An orchard carrier's frame needs two lengthwise members, four a year, that join its two steel cross members and hold a bumper at each end. Measured from the machine's middle, the cross members are 80 mm wide, centred 280 mm ahead and 130 mm behind, and rest on top of this part; 6 mm steel end plates for the bumpers, each with an 8 mm vent hole in its middle, are welded on at 664 mm each way. Driving into a trunk can push 5 kN along one member, 40 mm below its top, and a person who steps on the rear bumper puts 500 N on it, 520 mm behind the rear cross member's edge, in wet and muddy surroundings.

Everything that meets this member is welded steel, so it is a plain length of S235 rectangular tube, 80 x 40 x 3 mm, sawn to 1,328 mm. It has no holes: while it is welded, it breathes through the end plates' vents. Water that got in by them later couldn't drain and would stand up to 33 mm deep on bare steel, so I have both vents filled flush with polyurethane sealant after coating, before the bumpers go on. So that this locks no water in, the frame is stood on end after its wash to drain by the vents, and the coating oven dries the rest.

I stand it on edge. Upright, its section modulus is 13.1 cm³, against 8.8 cm³ lying flat, and its second moment is three times as large. The step on the bumper gives 500 N x 520 mm = 260 N m, or 20 MPa. The push into a trunk gives 5,000 N / 661 mm² = 8 MPa, plus 200 N m from its 40 mm offset, which adds 15 MPa. Strength would allow a smaller tube. The 80 mm depth keeps the long rear overhang stiff and gives the end plate a tall seat, and the 3 mm wall is easy to weld. Powder coat goes on after welding.

The part in FreeCAD (millimetres):

```python
"""Beam, drawn along Z about its middle. Its 80 mm depth, upright in the machine, lies along X."""

import FreeCAD as App
import Part
from FreeCAD import Vector

P = 40
BUMPER_Y = 690
TUBE_W, TUBE_H, TUBE_WALL, TUBE_R = 80, 40, 3, 6
END_PLATE = (104, 92, 6)


def slab(length, width, z0, z1, r):
    """A rectangle with corner radius r, extruded from z0 to z1."""
    box = Part.makeBox(length, width, z1 - z0, Vector(-length / 2, -width / 2, z0))
    corners = [e for e in box.Edges if e.BoundBox.ZLength > (z1 - z0) / 2]
    return box.makeFillet(r, corners)


BEAM_L = 2 * (BUMPER_Y - P / 2 - END_PLATE[2])


def tube(length, width, height, wall, r):
    outer = slab(width, height, -length / 2, length / 2, r)
    inner = slab(width - 2 * wall, height - 2 * wall, -length / 2, length / 2, r - wall)
    return outer.cut(inner)


# no drain hole: the end plates' vents are sealed after coating
beam = tube(BEAM_L, TUBE_W, TUBE_H, TUBE_WALL, TUBE_R)

result = beam
Part.show(result)
```
